Coolant leaves a chiller's reservoir through this fitting and flows down a hose to the pump.

Measure from the reservoir's underside, on the axis of a 25 mm hole. The floor there is 3 mm thick, blow-moulded polypropylene. A lift-out strainer plugs into the fitting from above: its plug is 20.08 mm in diameter, reaches 7 mm below the reservoir's inside floor, and must hold by a light press. The hose has a 12 mm bore and an ear clamp 7 mm wide, and needs 20 mm of grip. A steel deck lies 5 mm below the reservoir, with a 32 mm hole on the same axis.

The coolant is half glycol at 0 to 45 °C, practically without pressure, at 3 l/min or more. The joint to the reservoir is never opened and must not leak. 2,000 a year.

A joint that never opens needs no seal if both sides melt together. The fitting is therefore polypropylene like the reservoir, and is hot-plate welded on a flange with a 4 mm land round the hole. The flange is 1.8 mm thick, which keeps it above the deck. Below it, the 25 mm neck passes the deck's 32 mm hole. Above it, the root is 24.6 mm, for 0.2 mm of play a side in the floor's 25 mm hole: at the neck's 25 mm it would have none, and could jam or sit askew while the melt cools. That leaves a wall of 2.3 mm round the socket there.

The strainer's socket is 20 mm wide, a press of 0.08 mm, and 7.5 mm deep, so the plug never bottoms. The neck's wall round it is 2.5 mm.

The hose tail is 12 mm in diameter and 22 mm long, with a 13 mm bead near its tip for the hose to stretch over. Its bore is 8.5 mm at the tip and widens upwards by half a degree a side, so the core pin draws out. At 3 l/min the coolant moves at 50 / 57 = 0.9 m/s. It is injection moulded, gated at the flange.

CAD program (build123d, mm):

```python
"""Tank spigot. z = 0 is the reservoir's underside, and z points down, toward the hose."""

from math import radians, tan
from build123d import *

DRAFT = 1
TANK_WALL = 3
SPIGOT_HOLES = (25, 18)
SPIGOT_NECK = 7
TANK_BORE = 8.5
WELD_LAND = 4
ROOT_PLAY = 0.2  # a side, in the reservoir's hole
SOCKET = (20, 7.5)
BARB_D = 12
BARB_L = 22


def turned(outline, place=Location(), mode=Mode.ADD):
    """An outline of (radius, z), revolved."""
    with BuildPart(mode=Mode.PRIVATE) as body:
        with BuildSketch(Plane.XZ):
            Polygon(*outline, align=None)
        revolve(axis=Axis.Z)
    add(place * body.part, mode=mode)


def revolved(outline):
    with BuildPart() as piece:
        turned(outline)
    return piece.part


def barb(root, length=BARB_L, d=BARB_D):
    """Outline of a beaded hose tail, from its root to its tip."""
    r, tip = d / 2, root + length
    return [(r, root), (r, tip - 6), (r + 0.5, tip - 4), (r + 0.5, tip - 3), (r - 0.3, tip)]


def flanged(hole):
    """Outline of a spigot's root, whose flange is hot-plate welded to the reservoir."""
    r = hole / 2
    return [(r - ROOT_PLAY, 0.1 - TANK_WALL), (r - ROOT_PLAY, 0), (r, 0), (r + WELD_LAND, 0.15), (r + WELD_LAND, 1.8)]


def cored(bore, narrow, wide):
    """Outline of a moulded bore, from its narrow end to its wide one."""
    return [(bore / 2, narrow), (bore / 2 + abs(wide - narrow) * tan(radians(DRAFT / 2)), wide)]


SPIGOT_TIP, SOCKET_END = SPIGOT_NECK + BARB_L, SOCKET[1] - TANK_WALL
TANK_SPIGOT = ([*flanged(SPIGOT_HOLES[0]), (SPIGOT_HOLES[0] / 2, 2), (SPIGOT_HOLES[0] / 2, SPIGOT_NECK - 0.3), *barb(SPIGOT_NECK)],
               [*cored(TANK_BORE, SPIGOT_TIP, SPIGOT_NECK), (BARB_D / 2, SOCKET_END), (SOCKET[0] / 2, SOCKET_END), (SOCKET[0] / 2, -TANK_WALL)])


def make_spigot(outside, inside):
    return revolved(outside + inside)


result = make_spigot(*TANK_SPIGOT)
```
